- Shelf between the cable compartment and the main breaker of a 700 mm wide supply cubicle.
- Datum: cubicle's left side, front frame face, joint between the two doors.
- Side walls have 30 mm front flanges with 15 mm lips.
- Both doors seal on the shelf's front. Their hinge feet sit at x 32 to 102; the lower door, 9 kg, hangs there. Its 3 mm restraint rope is anchored at x 200, y 10.
- An insulating plate at z 30 covers x 130 to 570, y 245 to 440, with 5.5 mm tapping screws at x 150 and 550, y 265. It braces four copper bars with front faces at y 390, which stay live when the breaker is open. Their fault forces balance within the plate.
- A clear shroud screens the bars. Its top edge is at z 0 and its back at y 303.5. Two screws at x 100 and 600, z −15, must free it from the front.
- 40 a year.

This shelf carries three things: the doors' sealing face, the plate that braces the live bars, and the shroud before them. It is 1.52 mm DC01, laser-cut, folded, welded between the walls and powder coated with the carcass.

The front rail is 60 mm high, 30 mm for each door, with a 15 mm lip that stiffens it and holds the restraint rope in a 3.5 mm hole.

The shelf ends 305 mm behind the frame's face. The insulating plate rests on its last 60 mm and reaches on to the bars. These pass 85 mm behind the steel, so none of them is ringed by it.

The rear edge is folded down 60 mm, to z −30. The shroud's screws are at z −15, so a flange of half that depth would end above them. The shroud lies against the front of this flange, and its screws face forward. They sit behind the front rail, 15 mm above its lower edge, so a driver goes in under the rail. Between the rail's lip and the screw heads are 280 mm, in which one 200 mm long can be held level. Pilot holes are 3.8 mm for the shroud and 4.4 mm for the insulating plate.

CAD program (CadQuery, mm):

```python
"""Tail shelf. The tail support lies on it, and the shroud hangs from its rear flange.
y = 0 is the doors' outer face, 25 in front of the frame's face."""

import cadquery as cq

SHEET = 1.9  # carcass, doors, covers, mounting plates, and the partitions that carry terminals
THIN = 1.52  # the other partitions, and shelves
CABLE_ROOM = 800  # under the main breaker
FRONT = 25  # face of the carcass
WIDTH = 700
FACE = 30  # sealing face beside an opening
LIP = 15
CLEAR = 1  # between a sheet's edge and a lip
PLATE_Y = 330
TAIL_FLANGE = 60
SHROUD_SCREWS = [(x, CABLE_ROOM - 15) for x in (100, 600)]
PILOT = 3.8
COVER_PILOT = 4.4
STAY_HOLE = 3.5
STAY_X = 200  # from the hinge edge, where its loop hangs clear of the devices
TIE_HOLE_Y = 10
TAIL_SUPPORT_SCREWS = [(x, 290) for x in (150, 550)]

INNER = THIN  # bend radii
OUTER = INNER + THIN

# Floor of a compartment with the rail between two doors; z = 0 is the middle of the rail
folded = (
    cq.Workplane("YZ", origin=(FACE, 0, 0))
    .moveTo(PLATE_Y, FACE - TAIL_FLANGE)
    .vLineTo(FACE - OUTER)
    .tangentArcPoint((-OUTER, OUTER))
    .hLineTo(FRONT + OUTER)
    .tangentArcPoint((-OUTER, -OUTER))
    .vLineTo(-FACE + OUTER)
    .tangentArcPoint((OUTER, -OUTER))
    .hLineTo(FRONT + LIP)
    .vLineTo(-FACE + THIN)
    .hLineTo(FRONT + OUTER)
    .tangentArcPoint((-INNER, INNER))
    .vLineTo(FACE - OUTER)
    .tangentArcPoint((INNER, INNER))
    .hLineTo(PLATE_Y - OUTER)
    .tangentArcPoint((INNER, -INNER))
    .vLineTo(FACE - TAIL_FLANGE)
    .close()
    .extrude(WIDTH - 2 * FACE)
)

floor_front, floor_back = FRONT + LIP + CLEAR, PLATE_Y - 4 * THIN
floor = cq.Workplane("XY", origin=(SHEET, floor_front, FACE - THIN)).box(
    WIDTH - 2 * SHEET, floor_back - floor_front, THIN, centered=False
)

shroud_holes = (
    cq.Workplane("XZ", origin=(0, PLATE_Y, 0))
    .pushPoints([(x, z - CABLE_ROOM) for x, z in SHROUD_SCREWS])
    .circle(PILOT / 2)
    .extrude(THIN)
)

# In the lip of the rail, for the lower door's restraint rope
stay_hole = (
    cq.Workplane("XY", origin=(0, 0, -FACE))
    .center(STAY_X, FRONT + TIE_HOLE_Y)
    .circle(STAY_HOLE / 2)
    .extrude(THIN)
)

support_holes = (
    cq.Workplane("XY", origin=(0, 0, FACE))
    .pushPoints(TAIL_SUPPORT_SCREWS)
    .circle(COVER_PILOT / 2)
    .extrude(-THIN)
)

result = folded.union(floor).cut(shroud_holes).cut(stay_hole).cut(support_holes)
```
